We need a cover to close the underside and edge of a robot's lid, above the slot through which its laser scanners look. Heights are from the floor; x and y from the robot's middle.

The lid is 540 x 750 with 60 corners, from 264 to 270, and has eight hexagon standoffs with M4 threads ending at 224, at x ±235, y ±180 and at x ±70, y ±335. The scanners' tops are at 218. A frame neck, 272 x 548, passes up through the middle. The conveyor above starts at 270. The base below is 550 x 760 with 65 corners, and the edges should line up.

It also holds a light at each corner, up to 18 high, a 22.3 push button in the middle of the rear at height 243, a 50 mm speaker facing down and two radio antennas, which need to transmit through it. It carries only these. 200 a year; no large steel moulds.

The antennas rule out metal, and 200 a year without a steel mould points to vacuum forming. The cover is a shallow dish in 3 mm ABS, formed over a one-sided tool and then routed. It starts as 4 mm sheet: the walls add 29% to the flat area, so the sheet thins to about 3.1 on average.

Its floor lies from 221 to 224: 3 above the scanners, and level with the standoffs, where eight M4 screws hold it. The wall rises to 269 around the lid's edge and stops 1 short of the conveyor. Walls lean 3° so that the dish leaves its tool, and the lower edge is rounded to 7. At the top it measures 550 x 760, like the base.

The router cuts the neck opening, 276 x 552, with 2 of gap along the sides and 0.8 at the neck's square corners, where the opening is rounded to 5, and the corner windows, which run out on the cutter's radius. Nineteen 4 mm holes let the speaker through. The button's hole is drilled square to the leaning wall, so that its bezel seats flat.

CAD program (CadQuery, mm):

```python
"""Upper cover."""

import math
import cadquery as cq

BASE_W, BASE_L, BASE_R = 550, 760, 65
COVER_Z, COVER_TOP, COVER_T, COVER_EDGE = 221, 269, 3, 7
COVER_DRAFT = 3  # degrees
LIGHT_TOP = 259
LIGHT_H = 18
LIGHT_TIP_H = 10
LIGHT_FROM_X, LIGHT_STEP_X, LIGHT_TO_Y = 106, 178, 290
WINDOW_END_R = 20  # the light windows run out on the cutter's radius
POWER_Z = 243
BUTTON_HOLE = 22.3  # IEC 60947-5-1 panel hole
CLEAR = {3: 3.4, 4: 4.5, 5: 5.5, 6: 6.6, 8: 9}  # clearance holes
WALL_T = 6
WALL_X = 130
WALL_OUT = WALL_X + WALL_T
NECK_Y = 274
COVER_POSTS = [(sx * x, sy * y) for x, y in ((235, 180), (70, 335)) for sx in (-1, 1) for sy in (-1, 1)]
SPEAKER_AT = (-205, -70)
RIGHT = (1, 0, 0)
DOWN = (0, 0, -1)


def holes(d, spots):
    """Round cutters through the cover's floor."""
    return cq.Workplane("XY", origin=(0, 0, COVER_Z - 1)).pushPoints(spots).circle(d / 2).extrude(COVER_TOP - COVER_Z)


def circle_of(d, count, start=0, about=(0, 0)):
    turns = [math.radians(start + 360 * k / count) for k in range(count)]
    return [(about[0] + d / 2 * math.cos(a), about[1] + d / 2 * math.sin(a)) for a in turns]


def cover_in(z):
    return (COVER_TOP - z) * math.tan(math.radians(COVER_DRAFT))


POWER = cq.Plane(
    origin=(0, cover_in(POWER_Z) - BASE_L / 2, POWER_Z),
    xDir=RIGHT,
    normal=(0, -math.cos(math.radians(COVER_DRAFT)), -math.sin(math.radians(COVER_DRAFT))),
)


def cover_body(wall):
    """The upper cover's outside, or the room inside it."""
    inset = wall / math.cos(math.radians(COVER_DRAFT))
    outline = cq.Sketch().rect(BASE_W - 2 * inset, BASE_L - 2 * inset).vertices().fillet(BASE_R - inset)
    return (
        cq.Workplane(cq.Plane(origin=(0, 0, COVER_TOP), xDir=RIGHT, normal=DOWN))
        .placeSketch(outline)
        .extrude(COVER_TOP - COVER_Z - wall, taper=COVER_DRAFT)
        .faces("<Z")
        .edges()
        .fillet(COVER_EDGE - wall)
    )


WINDOW_DEEP, WINDOW_PAST = 7, 8  # how far the window is cut in from the outline, and how far inside its ends the cutter stops
NECK_OPENING, SPEAKER_HOLE = (2 * WALL_OUT + 4, 2 * NECK_Y + 4, 5), 4
SPEAKER_HOLES = [SPEAKER_AT, *circle_of(16, 6, 0, SPEAKER_AT), *circle_of(32, 12, 0, SPEAKER_AT)]
WINDOW_BANDS = [(LIGHT_FROM_X, LIGHT_TOP - LIGHT_TIP_H), (LIGHT_STEP_X, LIGHT_TOP - LIGHT_H)]  # where each begins, and its lower edge


def light_window(start, low):
    """The cutter of one band of a light window, round the corner at +x +y."""
    r = WINDOW_END_R
    out = r - WINDOW_DEEP
    x, y = BASE_W / 2 + out, BASE_L / 2 + out
    corner_x, corner_y = BASE_W / 2 - BASE_R, BASE_L / 2 - BASE_R
    from_x, to_y = start + WINDOW_PAST, LIGHT_TO_Y + WINDOW_PAST
    return (
        cq.Workplane("XY", origin=(0, 0, low))
        .moveTo(from_x, y + r)
        .lineTo(corner_x, y + r)
        .tangentArcPoint((x + r, corner_y), relative=False)
        .lineTo(x + r, to_y)
        .threePointArc((x, to_y - r), (x - r, to_y))
        .lineTo(x - r, corner_y)
        .tangentArcPoint((corner_x, y - r), relative=False)
        .lineTo(from_x, y - r)
        .threePointArc((from_x - r, y), (from_x, y + r))
        .close()
        .extrude(LIGHT_TOP - low)
    )


def make_upper_cover():
    neck = (
        cq.Workplane("XY", origin=(0, 0, COVER_Z - 1))
        .box(*NECK_OPENING[:2], COVER_TOP - COVER_Z + 1, centered=(True, True, False))
        .edges("|Z")
        .fillet(NECK_OPENING[2])
    )
    cover = cover_body(0).cut(cover_body(COVER_T)).cut(neck)
    for start, low in WINDOW_BANDS:  # light windows
        window = light_window(start, low)
        for cutter in (window, window.mirror("YZ")):
            cover = cover.cut(cutter).cut(cutter.mirror("XZ"))
    cover = cover.cut(holes(CLEAR[4], COVER_POSTS))
    cover = cover.cut(holes(SPEAKER_HOLE, SPEAKER_HOLES))
    return cover.cut(cq.Workplane(POWER).circle(BUTTON_HOLE / 2).extrude(8, both=True))


result = make_upper_cover()
```
